Two a year: the bottom plate of a welded block that holds a shaft's journal in a V and stands on a load cell. Datum: the cell's axis, x outward.

- The cell's hub is 120 across, with four M16 threads at x = ±35, y = ±16. The screws come down through a 60 mm gap between the V's seats.
- The block's walls stand on the plate, 560 × 250 outside, from x = −170 to 390.
- A fixed cylinder gland, 170 across, rises through the plate at x = 275 and must never touch it.
- Four tilt stops, at x = ±140, y = ±70, are set 0.1 under the plate.
- Load: 49 kN down, sometimes off-centre.
- Oil and water must drain from the outer end.
- At most 280 wide.

The cell's hub and the stops need a flat underside, which a plate no longer has after welding. So it is laser-cut from S355 with 2 mm to spare, welded into the block, then faced underneath to 20 mm and drilled.

It measures 570 × 260, which leaves 5 mm outside the long walls for a fillet weld. The hole for the gland is 180, so 5 mm stays free all round and no load passes into the gland. Beside that hole 40 mm of plate remains on each side.

The four holes are 17.5 for M16. A 24 mm screw head at y = 16 reaches out to 28, so it just passes down the 60 mm gap. Two 10 mm holes near the outer corners drain the outer end. The V's ribs close off the space under the V, which these holes don't drain.

The model, in FreeCAD:

```python
"""Head base. The cell's axis is at x = 2300, y = 0 here, and the faced underside at z = 0."""

import FreeCAD as App
import Part
from FreeCAD import Vector

COL_X0 = 2130
COL_W = 560
COL_D = 250
COL_X1 = COL_X0 + COL_W
COL_LIP = 5
ROD_X = 2575
CYL_NOSE_D = 170
NOSE_GAP = 5  # round the gland's nose, so that the head block rests on its load cell alone
CELL_X = 2300
HEAD_BASE_T = 20
HEAD_SCREWS = [(u * 35, v * 16) for u in (-1, 1) for v in (-1, 1)]  # M16 into the load cell's hub
HEAD_DRAINS, HEAD_DRAIN_D = [(COL_X1 - 35, v * 90) for v in (-1, 1)], 10
CLEAR = {3: 3.4, 4: 4.5, 5: 5.5, 6: 6.6, 8: 9, 10: 11, 12: 13.5, 16: 17.5, 20: 22}


def shifted(points, x, y=0):
    return [(x + u, y + v) for u, v in points]


def holes(points, diameter):
    return [Part.makeCylinder(diameter / 2, HEAD_BASE_T + 2, Vector(x, y, -1)) for x, y in points]


def column_plate():
    return Part.makeBox(
        COL_W + 2 * COL_LIP,
        COL_D + 2 * COL_LIP,
        HEAD_BASE_T,
        Vector(COL_X0 - COL_LIP, -COL_D / 2 - COL_LIP, 0),
    )


result = column_plate().cut(
    holes([(ROD_X, 0)], CYL_NOSE_D + 2 * NOSE_GAP)
    + holes(shifted(HEAD_SCREWS, CELL_X), CLEAR[16])
    + holes(HEAD_DRAINS, HEAD_DRAIN_D)
)
Part.show(result)
```
